Each circulator has two shaft bearings that run in the heating water itself, with no grease and no maintenance. One design must serve both ends, so we need 200,000 a year.

The shaft is alumina ceramic, 11.96 mm in diameter, and turns at up to 3,150 rpm. Play should be 0.02 to 0.05 mm.

Both seats are stainless steel bores of 20.00 mm. The bearing must hold in them from 2 to 110 °C. Measured from the floor of each seat, the outer end face must stand at 12 mm. One floor has an inside corner rounded to 1.6 mm.

That end face also works. At the front a carbon ring, 13 mm inside and 22 mm outside, runs against it with up to 80 N. At the rear a 14.9 mm steel sleeve may touch it now and then.

Water must pass along the shaft through the bearing, and so must air when the pump is vented.

Alumina runs well on water films, does not corrode, and expands like the alumina shaft, so the play stays the same hot or cold. The bore is 12.00 mm, which gives 0.04 mm.

The sleeve is pressed from powder with its grooves, fired, then diamond ground. The outside is ground first. Held by it, the piece then has its bore and running face ground in one holding, so the face stands square to the shaft.

The outside is 20.04 mm, 0.04 mm tight in its seat. Steel outgrows alumina by about 20 × 90 × 9 × 10⁻⁶ = 0.016 mm between 20 and 110 °C, so more than half the grip remains.

Three half-round grooves, 0.6 mm deep, run the full length of the bore. They feed the water film and let air through. The wall behind them is still 3.4 mm.

A 1.8 mm chamfer on one end leads the piece into its seat. It also clears the 1.6 mm rounded corner: that floor is flat only to 16.6 mm across, and the edge of the end is 20.04 − 2 × 1.8 = 16.44 mm across, so the end sits on the flat. With a 1.5 mm chamfer the edge, at 17.04 mm, would land on the rounding and hold the piece about 0.015 mm off the floor. The other end keeps its full width as the thrust face. Turned end for end, the same 12 mm piece fits both places.

The part in build123d (millimetres):

```python
"""Radial bearing."""

from build123d import *

BEARING_D, BEARING_BORE, BEARING_L, BEARING_CHAMFER, FLUSH_D = 20, 12, 12, 1.8, 1.2  # the chamfer clears the seat's 1.6 rounded corner
HOT_GRIP = 0.04


def outline(points):
    """A polygon; a third number rounds that corner."""
    with BuildSketch() as sketch:
        Polygon(*[p[:2] for p in points], align=None)
        for x, y, radius in (p for p in points if len(p) == 3):
            fillet(sketch.vertices().sort_by_distance((x, y, 0))[0], radius)
    return sketch.sketch


def turned(points):
    """An outline of (r, z), revolved about z."""
    with BuildPart() as part:
        with BuildSketch(Plane.XZ):
            add(outline(points))
        revolve(axis=Axis.Z)
    return part.part


stock = 0

inner, outer, end = BEARING_BORE / 2 - stock, (BEARING_D + HOT_GRIP) / 2 + stock, BEARING_L + stock
with BuildPart() as bearing:
    add(turned([(inner, 0), (outer - stock - BEARING_CHAMFER, 0), (outer, BEARING_CHAMFER + stock), (outer, end), (inner, end)]))
    with PolarLocations(BEARING_BORE / 2, 3):
        Hole(FLUSH_D / 2)

result = bearing.part
```
